We need the piece that keeps a reducer's input hub on its motor shaft. The shaft is 19 mm in diameter, with an M6 thread in its end. The hub slides on it over a key and ends 0.5 mm beyond the shaft.

The hub's keyway is 6 mm wide and reaches 12.3 mm from the axis. Round the shaft end the hub has a recess 27 mm across, with 19 mm of height free for this piece and the M6 screw head.

The reducer pushes the hub along the shaft with a few hundred newtons, either way, and the whole turns at up to 5020 rpm in grease. One per robot, 300 a year.

A plain disc does this. The hub stands 0.5 mm proud of the shaft, so the disc bears on the hub and never bottoms on the shaft end; the screw's pull really clamps.

The diameter is 25 mm. That gives a 3 mm wide seat round the 19 mm bore, covers the keyway but for its two outer corners, which lie 0.16 mm outside the disc and do no harm, and leaves 1 mm all round in the recess. The seat is about 190 mm² after the keyway, so 300 N presses on it with under 2 MPa.

It is 3 mm thick because it has to bridge from the screw head to the hub across the open bore. Full M6 torque would still dish it, so the screw is tightened lightly and set with threadlocker. The hole is 6.6 mm, normal clearance for M6.

I turn it from free-cutting steel bar: face, drill, chamfer the outer edge by 0.5 mm and part off. Being round and thin, it adds little imbalance.

CAD program (build123d, mm):

```python
"""Large shaft washer."""

from typing import NamedTuple
from build123d import *

UP = (Align.CENTER, Align.CENTER, Align.MIN)
CLEAR = {3: 3.4, 4: 4.5, 5: 5.5, 6: 6.6, 10: 11}  # ISO 273 medium
LEAD_IN = 0.5


class Motor(NamedTuple):
    flange: float
    pilot: float
    pcd: float
    screw: int
    shaft: float
    shaft_length: float
    key: int
    key_depth: float
    hub_depth: float
    length: float
    braked: bool = False


J1_MOTOR = Motor(80, 70, 90, 6, 19, 35, 6, 3.5, 2.8, 122)
WASHER_T = 3
WASHER_RIM = 3
motor = J1_MOTOR

with BuildPart() as washer:
    Cylinder(motor.shaft / 2 + WASHER_RIM, WASHER_T, align=UP)
    chamfer(washer.edges().sort_by(Axis.Z)[-1], LEAD_IN)
    Hole(CLEAR[motor.screw] / 2)

result = washer.part
```
